A felt gear rolls along a robot track's rack and oils it. Design the axle that it turns on, which also brings it the oil. The datum is the underside of the carriage plate, which has an M12 thread, 40 mm deep, pointing up. The gear has a 16 mm bore and is 44 mm wide; its upper face must run 59.5 mm below the plate, which centres it on the rack's 49 mm face. A wide M8 washer, 24 mm across, and an M8 × 12 screw keep it on from below. Oil arrives at 2 bar through a 4 mm tube with an M5 push-in fitting, above the gear and from the side away from the rack, and must come out inside the felt. Side load is a few newtons. The gear has to be replaceable without taking the axle out. 40 a year.

All but the flats and the side holes is round about one axis, so it is turned from C45 bar, then milled and drilled in a jig. An M12 stud, 22 mm long with a relief at its root, pulls a 30 mm body flat against the plate. The body ends in a shoulder 59 mm down. The 15.94 journal below is 45 mm long, which leaves the 44 mm gear 1 mm of float after the washer is tight.

Oil enters by one of two M5 ports, on opposite flats, 27 mm apart, that also take a spanner. A 6.8 mm bore leads it down, and a 3 mm hole lets it out inside the felt, 12 mm below the shoulder. The M8 retaining screw plugs the bore's lower end, so one drilling serves both purposes. Its bare thread would weep, so it goes in with medium thread locker, on threads wiped free of oil, each time the gear is changed.

Which way a port points when tight depends on where the thread starts, so a single one could end up facing the rack, while the tube comes from the other side. Steel shim rings between body and plate would turn it back by about 21° for each 0.1 mm, but half a turn takes 0.9 mm, and the gear would run that much lower. With a port on each flat, one always points within a quarter turn of straight away from the rack, and the gear keeps its height. Once the axle is tight, the fitter screws the push-in fitting into that one, and the tube bends round to it. An M5 × 8 set screw, flush with the flat and in medium thread locker, shuts the other.

The model, in build123d:

```python
"""Felt axle. Screws into the plate from below; its bores lead the oil to the felt gear."""

from collections import namedtuple
from build123d import *

BEAM_TOP = 900
LEAD_IN = 1
BLOCK_H = 60
SEAT_T = 21
RACK_FACE = 49
RACK_Z = 870
FELT_FACE = 44
AXLE_D = 16
AXLE_JOURNAL = 15.94
AXLE_BODY = 30
AXLE_THREAD = 12
PLATE_T = 40
REBATE = 5
RAIL_Z = BEAM_TOP + SEAT_T
DECK = RAIL_Z + BLOCK_H - REBATE + PLATE_T
RACK_MID = RACK_Z + RACK_FACE / 2
SIDES = (-1, 1)
UP = (0, 0, 1)
LEFT = (-1, 0, 0)
THREAD_PITCH = {3: 0.5, 4: 0.7, 5: 0.8, 6: 1, 8: 1.25, 10: 1.5, 12: 1.75, 16: 2, 20: 2.5, 24: 3}


def block(x, y, z, radius=0, along=Axis.Z):
    """A box between the given pairs, with the edges along one axis rounded."""
    with BuildPart() as box:
        with Locations((sum(x) / 2, sum(y) / 2, sum(z) / 2)):
            Box(abs(x[1] - x[0]), abs(y[1] - y[0]), abs(z[1] - z[0]))
        if radius:
            fillet(box.edges().filter_by(along) if along else box.edges(), radius)
    return box.part


def rod(start, way, d, length):
    return Solid.make_cylinder(d / 2, length, Plane(origin=start, z_dir=way))


def across(size):
    return -size / 2, size / 2


def turned(*profile):
    """A body of revolution about z, from corners (radius, z)."""
    with BuildPart() as part:
        with BuildSketch(Plane.XZ):
            Polygon(*profile, align=None)
        revolve(axis=Axis.Z)
    return part.part


Bore = namedtuple("Bore", "at way d depth kind blind", defaults=("drill", False))


def drilled(hole):
    """Diameter and depth that the drill leaves."""
    if hole.kind == "tap":
        return round(hole.d - THREAD_PITCH[hole.d] + 0.01, 1), hole.depth + 3 * THREAD_PITCH[hole.d] * hole.blind
    if hole.kind == "ream":
        return round(hole.d) - (0.2 if hole.d < 13 else 0.5), hole.depth + 0.5 * hole.blind
    return hole.d, hole.depth


def bores(holes):
    """What a list of holes takes away."""
    cuts = []
    for hole in holes:
        cut = rod(hole.at, hole.way, hole.d, hole.depth)
        if hole.blind:
            d, depth = drilled(hole)
            point = Solid.make_cone(d / 2, 0, 0.3 * d, Plane(origin=Vector(hole.at) + Vector(hole.way) * depth, z_dir=hole.way))
            cut = cut.fuse(rod(hole.at, hole.way, d, depth), point)
        cuts.append(cut)
    return cuts


AXLE_SHOULDER = RACK_MID + FELT_FACE / 2 + 0.5 - (DECK - PLATE_T)
AXLE_END, AXLE_STUD, AXLE_RELIEF, AXLE_PORT, AXLE_FLATS, AXLE_FLATS_TO = AXLE_SHOULDER - FELT_FACE - 1, 22, (9.4, 4), -53, 27, -43
AXLE_OUTLET = AXLE_SHOULDER - 12
AXLE_HOLES = [Bore((0, 0, AXLE_END), UP, 6.8, AXLE_PORT + 3 - AXLE_END, "drill", True), Bore((AXLE_D / 2, 0, AXLE_OUTLET), LEFT, 3, AXLE_D / 2),
              *(Bore((s * AXLE_FLATS / 2, 0, AXLE_PORT), (-s, 0, 0), 5, AXLE_FLATS / 2 - 1, "tap") for s in SIDES),  # a set screw shuts the port nearer the rack
              Bore((0, 0, AXLE_END), UP, 8, 14, "tap", True)]

journal, body, neck, stud, c = AXLE_JOURNAL / 2, AXLE_BODY / 2, AXLE_RELIEF[0] / 2, AXLE_THREAD / 2, LEAD_IN
with BuildPart() as axle:
    add(turned((0, AXLE_END), (journal - c, AXLE_END), (journal, AXLE_END + c), (journal, AXLE_SHOULDER), (body, AXLE_SHOULDER), (body, 0), (neck, 0),
               (neck, AXLE_RELIEF[1]), (stud, AXLE_RELIEF[1]), (stud, AXLE_STUD - c), (stud - c, AXLE_STUD), (0, AXLE_STUD)))
    add([block((s * AXLE_FLATS / 2, s * AXLE_BODY), across(AXLE_BODY), (AXLE_SHOULDER, AXLE_FLATS_TO)) for s in SIDES], mode=Mode.SUBTRACT)
    add(bores(AXLE_HOLES), mode=Mode.SUBTRACT)

result = axle.part
```
